Two parallel rods of a robot's forearm are pulled together by a tension spring, which keeps their open sockets on the balls. At each end the spring needs a link to the socket's shank.

- Shank: 16 mm round, with two seats 15 mm apart across it. On each seat stands a bush with a 5 mm sleeve, 3.5 mm long, under a 10 mm head. The link turns on these two. The shank ends 16 mm beyond their axis, at a 12 mm rod; 12 mm the other way, its side toward the link is cut back at 45°.
- The link swings ±45° about the bushes and must never touch the shank.
- Spring: 1.8 mm wire, ending in an open loop of 7.9 mm mean diameter. It pulls straight away from the bushes' axis, and the link turns to follow it.
- Pull 56 N always, and 103 N when the rods are spread by hand.
- The spring must stay centred on the link.
- Exposed above packed food; no flaking paint.
- 1,800 a year.

A link with two bearings and a hook point can be one folded strip. I laser cut it from 2 mm 304 sheet, which needs no coating, and fold it over a mandrel into a U.

The legs are 10 mm wide and 17.5 mm apart inside, which leaves 0.75 mm on each side of the shank while the link is centred. The bushes' heads are 22 mm apart and the legs 21.5 mm outside, so the link can slide 0.25 mm either way, and 0.5 mm stays free. With legs 17 mm apart it could slide 0.5 mm, which is the whole gap they would leave, and a leg could touch the shank. Their 5.4 mm eyes turn freely on the 5 mm sleeves. The web lies 19 mm from the pivot line, so 11 mm remains between it and the shank for the spring's loop when the link stands square to the shank. At 45° the web's edge has passed the shank's end, and clears the 12 mm rod by 1.6 mm.

The web widens to 16.5 mm and has two 4.5 mm eyes. The loop passes through both, round the 3.4 mm waist between them, and so stays in the middle.

Across the eyes 7.5 mm of width remains. At 103 N, taken as a simple beam, the web bends with 103 × 19.5 / 4 / 5 = 100 MPa, about half the yield of soft 304.

The model, in CadQuery:

```python
"""Yoke."""

from math import cos, radians, sin
import cadquery as cq


def polar(r, angle):
    return r * cos(radians(angle)), r * sin(radians(angle))


def ring(d, count, start=0):
    """Points evenly spaced on a circle of diameter d."""
    return [polar(d / 2, start + 360 * i / count) for i in range(count)]


YOKE_T, YOKE_W, YOKE_GAP, YOKE_REACH, YOKE_BEND, YOKE_EYE = 2, 10, 17.5, 19, 4, 5.4  # the gap keeps a leg 0.5 off the shank when the other meets its bush's head
WEB, WAIST, SPRING_EYE = (16.5, 8.5), 3.4, 4.5  # the spring's loop passes two eyes, round the waist between them
SPRING_EYES = ring(WAIST + SPRING_EYE, 2, 90)


def block(grow):
    """The yoke's gap, grown all round, with its bends."""
    return (
        cq.Workplane("XY", origin=(grow - YOKE_REACH, 0, 0))
        .box(2 * YOKE_REACH, YOKE_GAP + 2 * grow, YOKE_W, centered=(False, True, True))
        .edges("|Z and >X")
        .fillet(YOKE_BEND + grow)
    )


side = (
    cq.Workplane("XZ")
    .center(YOKE_REACH, 0)
    .slot2D(2 * YOKE_REACH + YOKE_W, YOKE_W)
    .center(-YOKE_REACH, 0)
    .circle(YOKE_EYE / 2)
    .extrude(YOKE_GAP, both=True)
)
web = cq.Workplane("YZ", origin=(YOKE_REACH, 0, 0)).slot2D(*WEB, 90).extrude(YOKE_T)
eyes = (
    cq.Workplane("YZ", origin=(YOKE_REACH, 0, 0))
    .pushPoints(SPRING_EYES)
    .circle(SPRING_EYE / 2)
    .extrude(YOKE_T)
)

result = block(YOKE_T).cut(block(0)).intersect(side).union(web).cut(eyes)
```
